- Places two wooden motor bearers in a model boat's V bottom while they are glued, and ties them to a plywood support further aft.
- Datum: keel at the transom; x sideways, y forward, z up, in mm.
- Hull inside: z = 2.2 + 0.466 |x|.
- Support: an upright plate at y 198 to 201, with slots 3.15 high from z 16.2, at x 6.4 to 12.1 on both sides.
- Bearers: inner faces at x ±26, aft ends at y 278.
- A sleeve 8.2 across runs above the keel line to y 226, its underside at z 15.8 or higher.
- A collet nut, 12 across flats, lies at y 240 to 252 and z 25.5. An open spanner must swing on it from above.
- The motor hangs between the bearers. Its mount plate reaches down to z 18 at y 272. Its water jacket, 46 across, begins at y 278 with its axis at z 30, rising 8° forward; the motor can be set 1.5 higher or lower.
- Bilge water. 1,500 a year.

The bearers must land in the same place in every boat, so a laser-cut plate does the measuring. I use 3 mm plywood, which fits the support's slots and glues to hull and beech; varnish protects it.

- It lies level, with its lower edges on the hull at x ±30, where the bottom is 16.2 mm up.
- Two tabs, 5.5 mm wide, enter the support. The 13 mm between them lets the sleeve through.
- At y 278 each side has an inner corner. The bearer's end and inner face are pushed into it, and an arm runs 18 mm along the bearer to keep it straight. The arm is only 4.5 mm wide, which clears the water jacket by 1.2 mm, or by 0.5 mm with the motor set lowest.
- Under the collet nut the legs swing out to leave an opening 42 mm wide, from y 237 to 259, so the spanner's jaw can dip below the nut.
- A 10 mm crossbar ahead of the opening holds both sides at their distance.

The part in FreeCAD (millimetres):

```python
"""Motor bed.

x and y are the boat's; z = 0 is the bed's underside, which lies 16.2 above the keel.
"""

import math
import FreeCAD as App
import Part
from FreeCAD import Vector


def sin(a):
    return math.sin(math.radians(a))


def cos(a):
    return math.cos(math.radians(a))


def place(position, tilt=0):
    """A placement turned about the X axis."""
    return App.Placement(position, App.Rotation(Vector(1, 0, 0), tilt))


SHAFT_Z = 6.6
PLY = 3
TUBE_BEND_Y = 70
TUBE_R = 600
MOTOR_TILT = 8
MOTOR_RISE = 120
SUPPORT_Y = 198
MOUNT_T = 2
MOUNT_R = 2
MOUNT_AXIS = 9
MOUNT_ARM = (26, 42)
MOUNT_HOLES = (14, 36)
BEARER_L = 40
BED_X, BED_BAR, BED_TAB, BED_ARM = 30, (259, 269), (6.5, 12), (4.5, 18)
BED_BAY_X, BED_BAY_Y, BED_LEG = 21, (230, 237), 4  # its legs swing out round the collet nut, and leave the spanner room down to the hull
BEND_END = Vector(0, TUBE_BEND_Y + TUBE_R * sin(MOTOR_TILT), SHAFT_Z + TUBE_R * (1 - cos(MOTOR_TILT)))
MOTOR_WAY = Vector(0, cos(MOTOR_TILT), sin(MOTOR_TILT))
MOTOR_AT = place(BEND_END + MOTOR_WAY * MOTOR_RISE, MOTOR_TILT - 90)
MOUNT_AT = MOTOR_AT * place(Vector(0, -MOUNT_AXIS, -MOUNT_T))


def fold(angle, t, r):
    """Where a leaf lies after it is bent up along the X axis."""
    return place(Vector(0, 0, t + r), -angle) * place(Vector(0, 0, -t - r))


MOUNT_FEET = [MOUNT_AT * fold(90 + MOTOR_TILT, MOUNT_T, MOUNT_R) * place(Vector(way * sum(MOUNT_ARM) / 2, -y, MOUNT_T))
              for way in (1, -1) for y in MOUNT_HOLES]
BEARER_Y = (MOUNT_FEET[0].Base.y + MOUNT_FEET[1].Base.y) / 2


def both_sides(half):
    """A whole section from its half."""
    return half + [(-c[0], *c[1:]) for c in half[::-1] if c[0]]


def outline(corners):
    """A face from corners (x, y) or (x, y, radius)."""
    points = [Vector(c[0], c[1], 0) for c in corners]
    edges = []
    starts, ends = [], []
    arcs = []
    for i, corner in enumerate(corners):
        p = points[i]
        if len(corner) < 3:
            starts.append(p)
            ends.append(p)
            arcs.append(None)
            continue
        radius = corner[2]
        back = (points[i - 1] - p).normalize()
        ahead = (points[(i + 1) % len(points)] - p).normalize()
        half_angle = back.getAngle(ahead) / 2
        length = radius / math.tan(half_angle)
        start, end = p + back * length, p + ahead * length
        middle = p + (back + ahead).normalize() * (radius / math.sin(half_angle) - radius)
        starts.append(start)
        ends.append(end)
        arcs.append(Part.Arc(start, middle, end).toShape())
    for i, arc in enumerate(arcs):
        edges.append(Part.LineSegment(ends[i - 1], starts[i]).toShape())
        if arc:
            edges.append(arc)
    return Part.Face(Part.Wire(edges))


def bed_face():
    """Lies level in the V of the bottom, open under the collet nut; its tabs go into the tube support, and its two corners place the motor bearers."""
    (inner, outer), (aft, fore), (arm, reach), (near, far) = BED_TAB, BED_BAR, BED_ARM, BED_BAY_Y
    side, stop = MOUNT_ARM[0], BEARER_Y - BEARER_L / 2
    return outline(both_sides([(BED_BAY_X, aft, 3), (BED_BAY_X, far, 3), (inner, near, 3), (inner, SUPPORT_Y), (outer, SUPPORT_Y), (outer, SUPPORT_Y + PLY), (outer + 3, SUPPORT_Y + PLY),
                               (outer + 3, near - BED_LEG, 3), (BED_X, far - BED_LEG, 3), (BED_X, stop), (side, stop), (side, stop + reach, 1.5), (side - arm, stop + reach, 1.5),
                               (side - arm, fore, 3)]))


face = bed_face()

result = face.extrude(Vector(0, 0, PLY))
Part.show(result)
```
